- What it does: gives a pool robot's wheel its grip on wet tile, on floor and walls.
- Rim, with z from the tyre's inner side face, mm: radius 95.5 at mid-width, from z 2.5 to 32, then a lip of radius 90.3 outward.
- The rim carries 18 equally spaced lugs at z 19.5, each 7 long, 3 wide and 1.8 high.
- Fitted size: 205 across, 39 wide. The axle height depends on it.
- A fixed fender stands 1.6 inside the inner face.
- Drive: up to 6 N m, both ways.
- The owner changes it by hand, without glue.
- Chlorine, salt, sun, 5 to 40 °C.
- 120,000 a year.

Changing it by hand rules out bonding, so the tyre is a separate TPE band stretched over the rim. It is injection moulded, and soft enough for its inside pockets to strip off the core. The bore is made 0.6 % small, which keeps the tyre tight and stretches its tread from 204 to 205 mm.

Eighteen pockets fit the rim's lugs with 0.05 mm of play, so drive doesn't depend on friction. The band's outside radius is only 98.5 mm, which leaves little more than 1 mm over a pocket. A round tread pad, 21 mm across, therefore lies over each one and adds about 3 mm.

Between the pads run pairs of cross ribs, which give edges for driving, and a 9 mm centre rib runs all round. The outer edge steps in over the rim's lip, so the tyre is pulled off outward, away from the fender.

The part in FreeCAD (millimetres):

```python
"""Tyre."""

import math
import FreeCAD as App
import Part
from FreeCAD import Vector

LEAST_DRAFT = 0.6
WHEEL_D = 204
TYRE_W = 39
RIM_R, RIM_LIP_R, RIM_FROM, RIM_STEP = 95.5, 90.3, 2.5, 32
TREADS, TREAD_R, PAD_D, CENTRE_RIB, CROSS_RIB, CROSS_GAP = 18, 98.5, 21, 9, 3.4, 8.4
TYRE_TURN, MID_RIDGE, PIP_D = 2, (1.2, 0.4), 3  # degrees that the pockets are turned from the middles of their pads; width and height of the fine ridge
TYRE_SHRINK = 0.994  # the tyre is made under size, and its tread grows by 0.5 on the rim
RIM_LUG = (7, 3, 1.8)  # length, width, height; one under each pad of the tread holds the tyre on and drives it

ORIGIN, X_AXIS, Z_AXIS = Vector(0, 0, 0), Vector(1, 0, 0), Vector(0, 0, 1)
mid, top, seat, lip = TYRE_W / 2, WHEEL_D / 2 - MID_RIDGE[1], RIM_R * TYRE_SHRINK, RIM_LIP_R * TYRE_SHRINK
rib_turn = math.degrees(CROSS_GAP / 2 / top)
SEAM = 180 / TREADS + rib_turn  # the seams of the turned faces lie under a cross rib


def tan(degrees):
    return math.tan(math.radians(degrees))


def outline(corners, y=0.0):
    """A closed face through corners (x, z) or (x, z, radius), at y."""
    p = [Vector(c[0], y, c[1]) for c in corners]
    ends = []
    for k, c in enumerate(corners):
        if len(c) > 2:
            a, b = (p[k] - p[k - 1]).normalize(), (p[(k + 1) % len(p)] - p[k]).normalize()
            r, turn = c[2], a.getAngle(b)
            leg = r * math.tan(turn / 2)
            ends.append((p[k] - a * leg, p[k] + (b - a).normalize() * (r * (1 / math.cos(turn / 2) - 1)), p[k] + b * leg))
        else:
            ends.append((p[k],))
    edges = []
    for here, there in zip(ends, ends[1:] + ends[:1]):
        if len(here) > 1:
            edges.append(Part.Arc(*here).toShape())
        edges.append(Part.LineSegment(here[-1], there[0]).toShape())
    return Part.Face(Part.Wire(edges))


def oblong(u0, u1, v0, v1):
    return [(u0, v0), (u1, v0), (u1, v1), (u0, v1)]


def section(corners, x, inset=0.0):
    """A counterclockwise outline (y, z from the middle) at x, moved inward by inset."""
    p = [Vector(0, u, v) for u, v in corners]
    points = []
    for k in range(len(p)):
        a, b = (p[k] - p[k - 1]).normalize(), (p[(k + 1) % len(p)] - p[k]).normalize()
        inward = Vector(0, -a.z - b.z, a.y + b.y) * (inset / (1 + a.dot(b)))
        points.append(p[k] + inward + Vector(x, 0, mid))
    return Part.makePolygon(points + points[:1])


def prism(corners, a, b, draft):
    """The outline pulled outward along x from a to b, narrowing by the draft."""
    return Part.makeLoft([section(corners, a), section(corners, b, (b - a) * tan(draft))], True, True)


def rod(x, d, length, draft):
    """A round pin along x at the middle of the tread, narrowing by the draft."""
    at = Vector(x, 0, mid)
    cone = Part.makeCone(d / 2, d / 2 - length * tan(draft), length, at, X_AXIS)
    return cone.rotated(at, X_AXIS, 90)  # its seam lies inside the centre rib


def turned(profile):
    """A profile (r, z) revolved about z."""
    return outline(profile).revolve(ORIGIN, Z_AXIS, 360).rotated(ORIGIN, Z_AXIS, SEAM)


def ring_of(shape, count, first=0.0):
    return [shape.rotated(ORIGIN, Z_AXIS, first + 360 * k / count) for k in range(count)]


def rim_lugs(grow=0.0):
    length, wide, high = RIM_LUG
    low, upper, r = mid - wide / 2 - grow, mid + wide / 2 + grow, RIM_R + high + grow
    profile = [(RIM_R - 2, upper), (r - 0.1, upper, 0.5), (r, mid), (r - 0.1, low, 0.5), (RIM_R - 2, low)]
    lug = outline(profile, -length / 2 - grow).extrude(Vector(0, length + 2 * grow, 0))
    return ring_of(lug, TREADS, TYRE_TURN)


crown = turned([(RIM_R, 1.5), (TREAD_R - 1, 1.5), (top - 0.8, 4.5, 5), (top - 0.3, mid), (top - 0.8, TYRE_W - 7, 5), (TREAD_R - 1, TYRE_W - 3.8), (RIM_R, TYRE_W - 3.8)])
pad = rod(TREAD_R - 2, PAD_D + 1, 7, 10).common(Part.makeCylinder(top - 0.2, TYRE_W).rotated(ORIGIN, Z_AXIS, 180))
pip = rod(top - 1, PIP_D + 0.6, MID_RIDGE[1] + 0.95, 15)
slim, stout = CROSS_RIB / 2 - 0.2, CROSS_RIB / 2 + 0.2
rib = prism([(slim, -mid), (stout, 0), (slim, mid), (-slim, mid), (-stout, 0), (-slim, -mid)], TREAD_R - 1.7, top, 4).common(crown)
nubs = [prism(oblong(-0.8, 0.8, v - 2.2, v + 2.2), TREAD_R - 1.7, TREAD_R + 0.4, 6) for v in (-15, 13.4)]
band = [(97, -CENTRE_RIB / 2 - 0.5), (top - 0.1, -CENTRE_RIB / 2), (top, -MID_RIDGE[0]), (WHEEL_D / 2, -MID_RIDGE[0] / 2)]

tyre = turned([(seat + 0.8, 0), (TREAD_R - 0.6, 0, 1.5), (TREAD_R, mid), (TREAD_R - 0.6, TYRE_W, 4.5), (RIM_LIP_R + 0.6, TYRE_W), (lip - 0.1, TYRE_W - 2.6),
               (lip, RIM_STEP), (seat - (RIM_STEP - RIM_FROM) * tan(LEAST_DRAFT), RIM_STEP), (seat, RIM_FROM)])
tyre = tyre.fuse(turned([(r, mid + z) for r, z in band] + [(r, mid - z) for r, z in band[::-1]]))
lugs = [lug for shape in (pad, pip, *nubs) for lug in ring_of(shape, TREADS)]
lugs += [lug for s in (1, -1) for lug in ring_of(rib, TREADS, 180 / TREADS + s * rib_turn)]
tyre = tyre.fuse(lugs).removeSplitter()
tyre = tyre.cut(rim_lugs(0.05))

result = tyre
Part.show(result)
```
